Where a tray bracket leaves the column of a restaurant robot, soup must stay out while the tray's leads pass through. The bracket is a steel angle 2.5 mm thick: its upright leg is 27 mm high, and its top leg reaches 25.5 mm outward from the upright leg's inner face. Along the bracket, from the outer face of the column's 3 mm panel, the tray's pan begins 2 mm further out; lower down its wall steps back, and just under the bracket its inside lies 24 mm out. The pan is lifted into place from below, with an open-topped notch that passes round this part. A tab of the tray, which is fitted before the pan, comes down on this part and shuts the notch above it. The panel's window and the notch can follow the part's outline. A two-core lead, a 3 mm camera cable and their small plugs, up to 9 × 4 mm, run beside the bracket. The part is slid on from the bracket's free end. Three trays with a left and a right bracket each make 18,000 parts a year.

The seal must grip steel, fill two openings and still let plugs through, which calls for a soft solid plug. I mould it in liquid silicone, 36 mm long, so that it bridges the column's panel and the pan.

An angle-shaped slot fits the bracket, with 4 mm of silicone outside it. Below the top leg runs a passage 20.5 mm high, 21 wide at the top and 8 at the bottom, large enough for the plugs. The openings are 0.7 mm smaller all round, so the boot is squeezed in them.

The sides lean by 3 degrees and the boot is wider at the top. The pan's notch therefore slides up freely and tightens at the end. The section is constant along its length, so the same part, turned round, fits left and right brackets.

The part in CadQuery (millimetres):

```python
"""Bracket boot. Drawn for the right bracket; turned half round about z, it serves the left one. y = 0 is the middle of its length, 8 mm outside the column's panel, and +y points away from the column. x runs outward from the robot's middle, with the upright leg's inner face at 82.5. z = 0 is the tray's rim, 19 mm above the top of the bracket. It grips the bracket; leads and plugs pass inside it, from the column into the pan"""

import math
import cadquery as cq

BRACKET_T = 2.5
BRACKET_TOP = -19
BRACKET_LOW = -46
BRACKET_OUT = 108
BOOT_Y = (-92, -56)
BOOT_WALL = 4
BOOT_DRAFT = 3
UPRIGHT_X = 70
UPRIGHT_W = 25
UPRIGHT_OUT = UPRIGHT_X + UPRIGHT_W / 2

half = (BOOT_Y[1] - BOOT_Y[0]) / 2


def along(points):
    """A front view (x, z) run along the boot's length; a point's third figure is its corner radius."""
    solid = (
        cq.Workplane("XZ", origin=(0, half, 0))
        .polyline([p[:2] for p in points])
        .close()
        .extrude(2 * half)
    )
    for x, z, r in points:
        if r:
            solid = solid.edges(cq.selectors.NearestToPointSelector((x, 0, z))).fillet(r)
    return solid


def boot_outline():
    """Round the right bracket, from the front."""
    inner, outer, top, low = UPRIGHT_OUT - BOOT_WALL, BRACKET_OUT + BOOT_WALL, BRACKET_TOP + BOOT_WALL, BRACKET_LOW - BOOT_WALL
    knee, draft = BRACKET_TOP - 11, math.tan(math.radians(BOOT_DRAFT))
    return [
        (inner - draft * (top - low), top, 1.5),
        (outer + draft * (top - knee), top, 1.5),
        (outer, knee, 6),
        (outer - 13, low, 6),
        (inner, low, 3),
    ]


def bracket_outline():
    """The section of the bracket's sheet, bent at an inner radius of one thickness."""
    return [
        (UPRIGHT_OUT, BRACKET_LOW, 0),
        (UPRIGHT_OUT, BRACKET_TOP, 2 * BRACKET_T),
        (BRACKET_OUT, BRACKET_TOP, 0),
        (BRACKET_OUT, BRACKET_TOP - BRACKET_T, 0),
        (UPRIGHT_OUT + BRACKET_T, BRACKET_TOP - BRACKET_T, BRACKET_T),
        (UPRIGHT_OUT + BRACKET_T, BRACKET_LOW, 0),
    ]


inner, high, low = UPRIGHT_OUT + BRACKET_T + BOOT_WALL, BRACKET_TOP - BRACKET_T - BOOT_WALL, BRACKET_LOW
passage = [(inner, high, 2), (BRACKET_OUT + 2, high, 2), (BRACKET_OUT - 11, low, 2), (inner, low, 2)]

result = along(boot_outline()).cut(along(bracket_outline())).cut(along(passage))
```
